This piece links the two forks of a truck's steering joint, through four needle bearings on two axes at right angles. Distances run outward from where the axes cross.

- Needles: each ring leaves a 13.0 mm circle and fills the space from 15.0 to 22.1 mm. The needles run directly on this piece. Play 0.005 to 0.016 mm.
- End thrust: a dome in each bearing touches the middle of the arm's end at 21.3 mm.
- Bearing mouth: at 14.5 mm, with a 13.8 mm opening.
- Seals: one an arm, 13.0 mm bore and 16 mm outside. Each must be stretched by 0.6 mm, rest on a face at 12 mm and be gripped out to 13.4 mm.
- Load: 10.9 kN on each arm at 18.55 mm, in the plane of the arms, as a rare overload; 1.9 kN daily.
- The forks' inner faces stand 16 mm out.
- Quantity: 50,000 a year.

Needles running directly on the arms call for a hard, ground surface over a tough core. I choose 16MnCr5, forged, turned, carburised to 60 HRC and ground. The journals are 12.995 mm, the tight end of the play allowed, so crosses are graded to their bearings.

Each arm ends at 21.3 mm, against the dome. A 0.6 mm chamfer leads it into the needles. Further in, the arm steps up at 45 degrees to a 13.6 mm seat, which stretches the seal by the 0.6 mm asked.

The seat's root is the weakest section: 10.9 kN x 6.55 mm / 247 mm³ = 290 MPa at the overload. A 0.5 mm radius eases the corner there.

The arms are forged at 16 mm, and what is left of that diameter below 12 mm forms the seal's shoulder. The body is 19 mm square and 17 mm high, with 6 degrees of draft. All four arms lie in the parting plane, so the dies open freely.

The model, in CadQuery:

```python
"""Cross."""

from math import radians, tan
import cadquery as cq

DRAFT, EDGE_R = 6, 1.5
STOCK = 1  # on faces that are machined
BOSS_FACE = 26
CUP_TOP = 23.5
CUP_FLOOR = 1.4
DOME_H = 0.8
RACE_D = 17
NEEDLE_D = 2
RACE_END = CUP_TOP - CUP_FLOOR
RADIAL_PLAY = 0.005  # crosses are graded to their cups
JOURNAL_D = RACE_D - 2 * NEEDLE_D - RADIAL_PLAY
TRUNNION_END = RACE_END - DOME_H  # no end play: the cups are pressed home on the trunnions, then staked
TRUNNION_CHAMFER, ROOT_R = 0.6, 0.5
SEAL_FOOT, SEAL_SEAT_D, SEAL_SEAT_END = 12, 13.6, 13.4
BODY_W, BODY_H, BODY_R, ARM_D = 19, 17, 5, 16  # as forged
SLOPE = tan(radians(DRAFT))


def forged_cross():
    reach = TRUNNION_END + STOCK + SLOPE * ARM_D / 2
    body = (
        cq.Workplane("XY")
        .placeSketch(cq.Sketch().rect(BODY_W, BODY_W).vertices().fillet(BODY_R))
        .extrude(BODY_H / 2, taper=DRAFT)
        .faces(">Z").edges().fillet(EDGE_R)
        .mirror("XY", union=True)
    )
    arm = cq.Workplane("YZ", origin=(-reach, 0, 0)).circle(ARM_D / 2).extrude(2 * reach)
    # draft on the ends of the arms
    ends = (
        cq.Workplane("XY")
        .rect(2 * reach, 2 * reach)
        .extrude(BODY_H, taper=DRAFT)
        .mirror("XY", union=True)
    )
    return body.union(arm).union(arm.rotate((0, 0, 0), (0, 0, 1), 90)).intersect(ends)


def trunnion():
    """(radius, height) from the end's chamfer down to the seal's shoulder."""
    journal, seat = JOURNAL_D / 2, SEAL_SEAT_D / 2
    return [(journal - TRUNNION_CHAMFER, TRUNNION_END), (journal, TRUNNION_END - TRUNNION_CHAMFER),
            (journal, SEAL_SEAT_END + seat - journal), (seat, SEAL_SEAT_END), (seat, SEAL_FOOT)]


section = (
    cq.Sketch()
    .polygon([(0, TRUNNION_END), *trunnion(), (BODY_W / 2, SEAL_FOOT), (BODY_W / 2, BOSS_FACE),
              (0, BOSS_FACE), (0, TRUNNION_END)])
    .vertices(cq.selectors.NearestToPointSelector((*trunnion()[-1], 0)))
    .fillet(ROOT_R)
)
chips = cq.Workplane("XY").placeSketch(section).revolve(360, (0, 0, 0), (0, 1, 0))

cross = forged_cross()
for angle in (0, 90, 180, 270):
    cross = cross.cut(chips.rotate((0, 0, 0), (0, 0, 1), angle))

result = cross
```
